- Joins a standard motor to the rear of a gear reducer and keeps the two shafts in line.
- Datum: motor axis and the motor's mounting face; distances run forward from that face, in mm.
- Motor: IEC frame 90 B5, flange 200, spigot 130, four M10 bolts on a 165 circle at 45°, mass 20 kg, torque 13 Nm in either direction.
- Reducer: flat seat 25 ahead, with six M8 threads on a 96 circle, the first at 0° (level). A sleeve of 81.96 outside reaches back from the seat to 6 ahead of the motor face.
- The machine bed lies 101 below the axis.
- Nuts are turned from the motor side, where no second spanner reaches the bolt heads.
- A motor that has stuck on its spigot must come off without damage.
- Dusty hall; 5,000 a year.

The piece is a short step from a 96 screw circle to a 165 one, 25 mm long. I cast it as a thin cone and a disc in aluminium A380, with six 4 mm ribs on the outside that stiffen the disc against the motor's weight. Die casting gives the ribs and pockets without machining.

The 82 bore fits the reducer's sleeve and takes the shear, so the six screws only clamp. That matters, because just 2.5 mm is left between their 9 mm holes and the bore. The 130 recess and the motor face are turned, and the bolt holes drilled.

The disc is 200 across, which leaves 1 mm above the bed. It is 12 thick at the edge, with eight pockets cored from the motor side to keep the walls even. Hexagonal sinks, 4 deep, stop the bolt heads from turning. Two edge notches, 12 wide and 4 deep, take a lever to prise off a stuck motor. Paint protects the outside.

The part in CadQuery (millimetres):

```python
"""Motor flange. z runs along the motor axis toward the motor, and y is up.
The motor's mounting face, the datum, is at z = 248, and the reducer's seat at z = 223."""

from math import acos, asin, cos, degrees, radians, sin, tan
import cadquery as cq

WALL, CORE_DRAFT, EDGE_R, CORE_R = 4, 2, 2, 1
STOCK = 0.5  # on the machined faces of castings
HUB_Z = 223
DISC_Z = 236
MOTOR_Z = 248
RIB_W = 4
RIM_HOLE_D = 9
HUB_PCD = 96
FLANGE_D, MOTOR_PCD, MOTOR_HOLE_D, RECESS_D, RECESS_H = 200, 165, 11, 130.03, 5  # IEC 60072 frame 90 B5 (FF165), recess 130 G7
CONE_D, FLANGE_RIB_R, HEAD_FLATS, HEAD_SINK, NOTCH_W, NOTCH_H = (113, 136), 90, 16.8, 4, 12, 4
FLANGE_FLOOR = 7
FLANGE_BORE = 82


def polar(d, angles):
    return [(d / 2 * cos(radians(a)), d / 2 * sin(radians(a))) for a in angles]


HUB_ANGLES, MOTOR_ANGLES = range(0, 360, 60), range(45, 360, 90)


def level(z):
    return cq.Workplane("XY", origin=(0, 0, z))


def spun(profile):
    """A body of revolution through (diameter, z) points."""
    points = [(d / 2, z) for d, z in profile]
    return cq.Workplane("XZ").polyline(points).close().revolve(360, (0, 0, 0), (0, 1, 0))


def solid(profile):
    """The same, closed along the axis."""
    return spun([(0, profile[0][1]), *profile, (0, profile[-1][1])])


def pin(d, z0, z1):
    """A cylinder."""
    return solid([(d, z0), (d, z1)])


def notches():
    """A lever in one of these prises the motor off."""
    face = MOTOR_Z + STOCK
    bar = level(face).rect(FLANGE_D + 10, NOTCH_W).extrude(-(NOTCH_H + STOCK), taper=4)
    return bar.cut(pin(RECESS_D + 20, DISC_Z, face))


def pocket_outline(z, r):
    """The outline of a pocket at height z, with corners of radius r."""
    # the centres of the corner radii stay in place as the pocket narrows
    inner, outer = RECESS_D / 2 + WALL + EDGE_R, FLANGE_D / 2 - WALL - EDGE_R
    boss, bolt, side = MOTOR_HOLE_D + EDGE_R, MOTOR_PCD / 2, WALL / 2 + EDGE_R

    def at(radius, angle):
        return cq.Vector(*polar(2 * radius, (angle,))[0])

    def ends(radius):
        start = degrees(asin(side / radius))
        end = MOTOR_ANGLES[0] - degrees(acos((radius**2 + bolt**2 - boss**2) / (2 * radius * bolt)))
        return start, end

    (in0, in1), (out0, out1) = ends(inner), ends(outer)
    hole = at(bolt, MOTOR_ANGLES[0])
    centres = [at(inner, in0), at(outer, out0), at(outer, out1), at(inner, in1)]
    down = cq.Vector(0, -r)
    # where each corner arc starts and ends
    corners = [
        (at(inner - r, in0), centres[0] + down),
        (centres[1] + down, at(outer + r, out0)),
        (at(outer + r, out1), centres[2] + (hole - centres[2]).normalized() * r),
        (centres[3] + (hole - centres[3]).normalized() * r, at(inner - r, in1)),
    ]
    mids = [c + ((p - c) + (q - c)).normalized() * r for c, (p, q) in zip(centres, corners)]
    (p0, p1), (p2, p3), (p4, p5), (p6, p7) = corners
    return (
        level(z)
        .moveTo(p0.x, p0.y)
        .threePointArc(mids[0], p1)
        .lineTo(p2.x, p2.y)
        .threePointArc(mids[1], p3)
        .threePointArc(at(outer + r, (out0 + out1) / 2), p4)
        .threePointArc(mids[2], p5)
        .threePointArc(hole + at(boss - r, MOTOR_ANGLES[0] - 90), p6)
        .threePointArc(mids[3], p7)
        .threePointArc(at(inner - r, (in0 + in1) / 2), p0)
        .close()
        .val()
    )


def pocket_core():
    """One of eight in the motor side."""
    face, floor = MOTOR_Z + STOCK, DISC_Z + WALL + 0.5
    top = pocket_outline(face, EDGE_R)
    bottom = pocket_outline(floor, EDGE_R - (face - floor) * tan(radians(4)))
    core = cq.Workplane(obj=cq.Solid.makeLoft([bottom, top], True))
    return core.faces("<Z").edges().fillet(CORE_R)


def bolt_head():
    """Keeps the bolt from turning."""
    corners = polar(HEAD_FLATS / cos(radians(30)), range(0, 360, 60))
    return (
        level(DISC_Z)
        .polyline(corners)
        .close()
        .extrude(HEAD_SINK, taper=3)
        .translate((MOTOR_PCD / 2, 0, 0))
    )


def flange_rib():
    z0, z1 = HUB_Z, DISC_Z + 1
    w0, w1 = [RIB_W / 2 + (z - DISC_Z) * tan(radians(CORE_DRAFT)) for z in (z0, z1)]
    side = (
        cq.Workplane("XZ")
        .polyline([(CONE_D[0] / 2, HUB_Z + 0.5), (FLANGE_RIB_R, DISC_Z), (FLANGE_RIB_R, z1), (CONE_D[1] / 2 - 3, z1)])
        .close()
        .extrude(RIB_W, both=True)
    )
    section = (
        cq.Workplane("YZ")
        .polyline([(-w0, z0), (w0, z0), (w1, z1), (-w1, z1)])
        .close()
        .extrude(FLANGE_RIB_R + 10)
    )
    return side.intersect(section)


def flange_casting():
    face, floor = MOTOR_Z + STOCK, HUB_Z + FLANGE_FLOOR
    flange = spun([(FLANGE_BORE - 1.4, HUB_Z - STOCK), (CONE_D[0] - 1, HUB_Z - STOCK), (CONE_D[1], DISC_Z),
                   (FLANGE_D - 0.6, DISC_Z), (FLANGE_D, face), (RECESS_D - 0.8, face), (RECESS_D - 1.4, MOTOR_Z - RECESS_H),
                   (CONE_D[0] - 2, floor), (FLANGE_BORE - 0.6, floor)])
    flange = flange.edges("%CIRCLE").filter(lambda e: abs(e.Center().z - DISC_Z) < 0.1).fillet(1.5)
    rib = flange_rib()
    for angle in HUB_ANGLES:
        flange = flange.union(rib.rotate((0, 0, 0), (0, 0, 1), angle))
    core = pocket_core()
    for tool in (core, core.mirror("XZ")):
        for angle in range(0, 360, 90):
            flange = flange.cut(tool.rotate((0, 0, 0), (0, 0, 1), angle))
    head = bolt_head()
    for angle in MOTOR_ANGLES:
        flange = flange.cut(head.rotate((0, 0, 0), (0, 0, 1), angle))
    return flange.cut(notches())


motor_holes = level(DISC_Z).pushPoints(polar(MOTOR_PCD, MOTOR_ANGLES)).circle(MOTOR_HOLE_D / 2).extrude(MOTOR_Z - DISC_Z)
hub_holes = level(HUB_Z).pushPoints(polar(HUB_PCD, HUB_ANGLES)).circle(RIM_HOLE_D / 2).extrude(FLANGE_FLOOR)

result = (
    flange_casting()
    .intersect(pin(FLANGE_D + 10, HUB_Z, MOTOR_Z))
    .cut(pin(RECESS_D, MOTOR_Z - RECESS_H, MOTOR_Z))
    .cut(solid([(FLANGE_BORE + 1, HUB_Z), (FLANGE_BORE, HUB_Z + 0.5), (FLANGE_BORE, HUB_Z + FLANGE_FLOOR)]))
    .cut(motor_holes)
    .cut(hub_holes)
)
```
